- Two tail panels of a drone rise toward each other at 29.2° and meet in the middle. This piece is the left half of the rounded peak.
- Datum: leading edge at the left panel's upper end; x aft, s up the slope. The centre line is 113 mm further on, measured level.
- Panel: symmetric section, chord 175 mm, 12% thick, skins of 1 mm. A plywood web stands between them from x = 104 to 110, and a control surface turns behind it. A carbon spar of 12 mm, its axis at x = 35 and swept back 7.5°, stands out about 24 mm.
- At the centre line an aluminium plate, 56 x 44 x 5 mm, joins both halves. It lies level, with its middle at x = 67. It is bonded in here, half its 44 mm width in each.
- A strobe sits on the outer face; its 6 mm stud is at x = 67, s = 23. Its lead comes up inside the panel.
- Across the joint: about 50 N and 7 N m.
- -30 to +40 °C, rain; 40 a year.

The piece carries on the panel's section, then bends to level on a radius of 150 mm, so the two halves meet square on the centre line. At 40 a year this curved hollow shape is powder-printed in PA12 and painted.

A spigot 8 mm long fits inside the panel's skins. The spar goes into a 12.2 mm bore within a boss of 17 mm and is held over about 33 mm.

Walls are 1.6 mm, but the hollow stops where the arch still slopes by 10°. That leaves some 26 mm solid at the centre line, enough to surround the joining plate's 22 mm. There 7 N m presses the pocket with 6 × 7,000 / (56 × 22²) = 1.5 MPa.

Two 8 mm bores, aft of the spar, pass the strobe's lead and let the powder out. A 6.2 mm hole in the outer face takes the strobe's stud.

The model, in FreeCAD:

```python
"""Apex left. Here x runs aft from the drone's nose, y up the slope from the panel's foot and z toward the outer face; the datum, the leading edge at the panel's upper end, is at x = 2255, y = 775, z = 0."""

import math
import FreeCAD as App
import Part
from FreeCAD import Vector

WING_SKIN = 1.0
BOND = 0.1  # glue line
PLY = 6
BOOM_Y = 790
TRAIL = 1.25
TAIL_SLOPE, TAIL_ROOT_Z, TAIL_THICK = 29.2, 400, 0.12
APEX_FROM, APEX_R, APEX_NOSE = 775, 150, 2266
TAIL = [(0, 2128, 2430), (APEX_FROM, 2255, 2430)]  # y, leading edge, trailing edge
LEAD_HOLE = 8
TAIL_SPAR, TAIL_SPAR_AT, TAIL_SPAR_SPAN, SPIGOT = 12, 0.2, (24, 800), 8
JOINER, JOINER_X = (56, 44, 5), 2322
STROBE_X = 2322
STROBE_S = 798
HINGE_AHEAD = 55
WEB_AHEAD = 10


def pos(x, y, z):
    return App.Placement(Vector(x, y, z), App.Rotation())


def tilt(angle):
    return App.Placement(Vector(0, 0, 0), App.Rotation(Vector(1, 0, 0), angle))


TAIL_FRAME = pos(0, -BOOM_Y, TAIL_ROOT_Z) * tilt(TAIL_SLOPE)


def block(x0, x1, y0, y1, z0, z1):
    return Part.makeBox(x1 - x0, y1 - y0, z1 - z0, Vector(x0, y0, z0))


def rod(d, a, b):
    return Part.makeCylinder(d / 2, (b - a).Length, a, b - a)


def solve(rising, goal, low=0.0, high=1.0):
    """Where a rising function reaches a value."""
    for _ in range(30):
        middle = (low + high) / 2
        if rising(middle) < goal:
            low = middle
        else:
            high = middle
    return low


def spot(body, start, end):
    """Where a line down from start first meets a body: the point and the outward normal."""
    inside = Part.makeLine(start, end).common(body)
    point = min((v.Point for v in inside.Vertexes), key=lambda p: (p - start).Length)
    vertex = Part.Vertex(point)
    face = min(body.Faces, key=lambda f: f.distToShape(vertex)[0])
    normal = face.normalAt(*face.Surface.parameter(point))
    return point, normal if normal.dot(end - start) < 0 else normal * -1


def under(point, s, u, depth, turn):
    """The point that lies depth under a surface; turn is 1 or -1, by the surface's hand."""
    if not depth:
        return point(s, u)
    e = 1e-4
    normal = (point(s + e, u) - point(s - e, u)).cross(point(s, u + e) - point(s, u - e))
    normal.normalize()
    return point(s, u) - normal * (depth * turn)


def ring(points):
    """A closed section: one spline through the points, and a straight line back."""
    curve = Part.BSplineCurve()
    curve.interpolate(Points=points, Parameters=[float(k) for k in range(len(points))])
    return Part.Wire([curve.toShape(), Part.makeLine(points[-1], points[0])])


def foil(f, thick, side):
    """Height of a section's upper (1) or lower (-1) face over its chord line at the share f of the chord, in chords."""
    half = 5 * thick * (0.2969 * math.sqrt(f) - 0.126 * f - 0.3516 * f**2 + 0.2843 * f**3 - 0.1036 * f**4)
    return side * half


def wing_face(row, side):
    """The upper or lower surface of a wing: s runs along the span, u from the nose (0) to the trailing edge (1)."""

    def point(s, u):
        y, nose, tail, thick = row(s)
        chord, f = tail - nose, u * u
        return Vector(nose + f * chord + 0.06 * thick * chord * u * (1 - u) ** 4, y, chord * foil(f, thick, side) + side * TRAIL * f)

    return point


def straight(rows, thick):
    """The rows of a straight tapered panel, as a function of y."""
    (y0, *a), (y1, *b) = rows
    return lambda y: (y, *(p + (q - p) * (y - y0) / (y1 - y0) for p, q in zip(a, b)), thick)


tail_row = straight(TAIL, TAIL_THICK)


def rib_section(y, end_x, depth=WING_SKIN + 1.5 * BOND):
    """What fits inside the tail panel at a station and ahead of end_x, as a face in the XZ plane."""
    halves = []
    for side in (1, -1):
        point = wing_face(tail_row, side)
        last = solve(lambda u: under(point, y, u, depth, -side).x, end_x)
        places = [under(point, y, last * k / 16, depth, -side) for k in range(1, 17)]
        halves.append([Vector(p.x, 0, p.z) for p in places])
    nose = Vector(tail_row(y)[1] + depth, 0, 0)
    return Part.Face(ring([*halves[0][::-1], nose, *halves[1]]))


def whole_section(nose, chord, thick, depth=0.0, end=1.0):
    """A closed section in the XZ plane, depth under the outside, to the share end of the chord."""
    halves = []
    for side in (1, -1):
        point = wing_face(lambda y: (y, nose, nose + chord, thick), side)
        halves.append([under(point, 0, math.sqrt(end) * k / 12, depth, -side) for k in range(1, 13)])
    return ring([*halves[0][::-1], Vector(nose + depth, 0, 0), *halves[1]])


def tail_spar(s):
    """A place on the tail spar's axis, in the tail panel's frame."""
    _, nose, tail, _ = tail_row(s)
    return Vector(nose + TAIL_SPAR_AT * (tail - nose), s, 0)


TAIL_LEAD_X, TAIL_LEAD_PITCH = 2300, 18
APEX_LEAD_X = TAIL_LEAD_X + TAIL_LEAD_PITCH  # clear of the spar, which sweeps back
WEB_FRONT = TAIL[1][2] - HINGE_AHEAD - WEB_AHEAD - PLY - BOND


def spar_bore(grow=2 * BOND, span=TAIL_SPAR_SPAN):
    return rod(TAIL_SPAR + grow, *(tail_spar(s) for s in span))


def tail_section(s, depth=0.0, end=1.0):
    _, nose, tail, thick = tail_row(s)
    return whole_section(nose, tail - nose, thick, depth, end).transformed(pos(0, s, 0).toMatrix())


def spigot(s0, s1):
    """What goes inside the tail's skins."""
    return rib_section(s1, WEB_FRONT).translated(Vector(0, s0, 0)).extrude(Vector(0, s1 - s0, 0))


def lead_bores(first, s0, s1):
    """Two ways for the leads, which also let the powder out of the hollow."""
    return [rod(LEAD_HOLE, Vector(x, s0, 0), Vector(x, s1, 0)) for x in (first, first + TAIL_LEAD_PITCH)]


APEX_Z = TAIL_ROOT_Z + BOOM_Y * math.tan(math.radians(TAIL_SLOPE)) - APEX_R * (1 / math.cos(math.radians(TAIL_SLOPE)) - 1)
APEX = TAIL_FRAME.inverse() * pos(0, 0, APEX_Z)  # the top of the arch, in the left panel's frame


def apex_body(first, last_angle, depth=0.0, end=1.0):
    """From a station of the panel to where the arch has the slope last_angle."""
    sections = [tail_section(s, depth, end) for s in (first, first + 20)]
    for k in range(5):
        angle = TAIL_SLOPE + (last_angle - TAIL_SLOPE) * k / 4
        nose = APEX_NOSE - 4 * (angle / TAIL_SLOPE) ** 2
        place = APEX * pos(0, -BOND, -APEX_R) * tilt(angle) * pos(0, 0, APEX_R)
        section = whole_section(nose, TAIL[1][2] - nose, TAIL_THICK, depth, end)
        sections.append(section.transformed(place.toMatrix()))
    return Part.makeLoft(sections, True, False, False, 8)


long, wide, thick = (size / 2 + 1.5 * BOND for size in JOINER)

body = apex_body(APEX_FROM + BOND, 0)
apex = body.fuse(spigot(APEX_FROM - SPIGOT, APEX_FROM + 1)).removeSplitter()

hollow = apex_body(APEX_FROM + 2, 10, 1.6, 0.8)
hollow = hollow.cut(spar_bore(5, (APEX_FROM, TAIL_SPAR_SPAN[1] + 2)))
apex = apex.cut(hollow)

joiner = block(JOINER_X - long, JOINER_X + long, -wide, wide, -thick, thick).transformed(APEX.toMatrix())
for tool in [spar_bore(), *lead_bores(APEX_LEAD_X, APEX_FROM - 2 * SPIGOT, APEX_FROM + 4), joiner]:
    apex = apex.cut(tool)

seat, normal = spot(body, Vector(STROBE_X, STROBE_S, 60), Vector(STROBE_X, STROBE_S, -60))
apex = apex.cut(rod(6 + 2 * BOND, seat + normal * 3, seat - normal * 4))

result = apex.removeSplitter()
Part.show(result)
```
